In a robot's arm, a lever at the shoulder moves the elbow through this link. It runs parallel to the upper arm, behind it, so its two pin axes must be 400 mm apart.

Widths are from the arm's centre plane. At the lower pin there are two lever plates whose outer faces are at 41 mm and whose ends have 20 mm radius. At the upper pin is the tail of the elbow housing, also 41 mm to each side; its end is blunt, with rounded corners that reach 34 and 41 mm from the pin's axis. Both swing through more than 100° between the link's sides. The pins are 15 mm thick; on each of them two bearings, 15 × 28 × 7, lie from 44 to 51 mm on either side and go in from outside, where a cap clamps them.

The elbow drive's peak puts up to 2 kN on the link, in pull or push. Coolant mist; 150 pieces a year.

The link has to straddle both neighbours, so it is two side bars joined by a web. The bars start at 43 mm, 2 mm clear of lever and tail, and are 34 mm high. They are 10 mm thick, and 14 toward the elbow.

The web is 6 mm thick and lies on the rear edge, away from the arm. It stops short of both pins, because there the lever's 20 mm radius and the tail's corner, 34 mm from its pin's axis, would strike it: its inner face is only 11 mm behind the pin axes.

The bearings' seats are 27.99 mm, open to the outside, each on a small shoulder. That is the weakest section, with 62 mm² left in each bar: 2,000 / 124 = 16 N/mm². One bar alone would buckle only at π² × 71,000 × 2,833 / 400² = 12 kN.

It is milled from a 7075 plate in four set-ups and anodised, with the seats masked.

The part in FreeCAD (millimetres):

```python
"""Rod. It lies along X, with the lower pin's axis on Z and the upper pin at x = 400; z = 0 is the arm's centre plane, and the arm is on the +Y side."""

import FreeCAD as App
import Part
from FreeCAD import Vector
from math import acos, atan2, cos, degrees, dist, radians, sin

UPPER_ARM = 400
ROD_IN = 43
ROD_OUT = 53
ROD_STRAP = 57
STRAP_FROM = 212
ROD_WEB = (80, 259)
EYE_R = 17
EYE_BORE = 26
LINK_BEARING = (15, 28, 7)
JOINT_BEARING = (40, 52, 7)
ROLL_BEARING = (50, 65, 7)
REAR_BEARING = (40, 62, 12)
LEAD_IN = 0.5
UP, DOWN = Vector(0, 0, 1), Vector(0, 0, -1)
PLAN = App.Placement(Vector(0, 0, 0), App.Rotation(Vector(1, 0, 0), -90))  # a link seen from its +Y: sketch y is the link's -Z


def polar(centre, r, angle):
    return Vector(centre[0] + r * cos(radians(angle)), centre[1] + r * sin(radians(angle)), 0)


def heading(a, b):
    return degrees(atan2(b[1] - a[1], b[0] - a[0]))


def housing_bore(bearing):
    """The bore that a bearing is pressed into: N7, or K6 for a small or thin one."""
    return round(bearing[1] - (0.01 if bearing in (LINK_BEARING, JOINT_BEARING, ROLL_BEARING, REAR_BEARING) else 0.02), 2)


def contour(*discs):
    """The outline that wraps discs (x, y, r), taken anticlockwise. An r of 0 is a sharp corner."""
    pairs = list(zip(discs, discs[1:] + discs[:1]))
    normals = [heading(a, b) - degrees(acos((a[2] - b[2]) / dist(a[:2], b[:2]))) for a, b in pairs]
    edges = []
    for k, (a, b) in enumerate(pairs):
        before, after = normals[k - 1], normals[k]
        if a[2]:
            sweep = (after - before) % 360
            edges.append(Part.Arc(*[polar(a, a[2], t) for t in (before, before + sweep / 2, after)]).toShape())
        edges.append(Part.LineSegment(polar(a, a[2], after), polar(b, b[2], after)).toShape())
    return Part.Face(Part.Wire(edges))


def slot(a, b, width):
    return contour((*a, width / 2), (*b, width / 2))


def pad(face, low, high, on=App.Placement()):
    solid = face.translated(Vector(0, 0, low)).extrude(Vector(0, 0, high - low))
    return solid.transformed(on.toMatrix())


def bored(shape, place, way, d, depth, lead_in=LEAD_IN):
    """A seat for a bearing, pilot or pin, with its lead-in."""
    shape = shape.cut(Part.makeCylinder(d / 2, depth, place, way))
    return shape.cut(Part.makeCone(d / 2 + lead_in, d / 2, lead_in, place, way))


def eye(shape, x, face, floor):
    """Seats for a link bearing in each side, on a shoulder."""
    d = housing_bore(LINK_BEARING)
    shape = bored(shape, Vector(x, 0, face), DOWN, d, face - floor)
    shape = bored(shape, Vector(x, 0, -face), UP, d, face - floor)
    return shape.cut(Part.makeCylinder(EYE_BORE / 2, 2 * face, Vector(x, 0, -face)))


rod = pad(slot((0, 0), (UPPER_ARM, 0), 2 * EYE_R), -ROD_OUT, ROD_OUT)
rod = rod.fuse(pad(slot((STRAP_FROM, 0), (UPPER_ARM, 0), 2 * EYE_R), -ROD_STRAP, ROD_STRAP)).removeSplitter()
rod = rod.cut(Part.makeBox(UPPER_ARM + 100, 2 * EYE_R - 6, 2 * ROD_IN, Vector(-50, -EYE_R + 6, -ROD_IN)))
for x, s in zip(ROD_WEB, (-1, 1)):  # the web ends in a blunt V
    notch = [(x + s * 200, ROD_IN, 0), (x + s * 26, ROD_IN - 10, 10), (x + s * 10, 8, 10), (x + s * 10, -8, 10), (x + s * 26, 10 - ROD_IN, 10), (x + s * 200, -ROD_IN, 0)]
    rod = rod.cut(pad(contour(*notch[::s]), -EYE_R, EYE_R, PLAN))
rod = rod.removeSplitter()
rod = eye(rod, 0, ROD_OUT, ROD_IN + 1)
rod = eye(rod, UPPER_ARM, ROD_STRAP, ROD_IN + 1)

result = rod.removeSplitter()
Part.show(result)
```
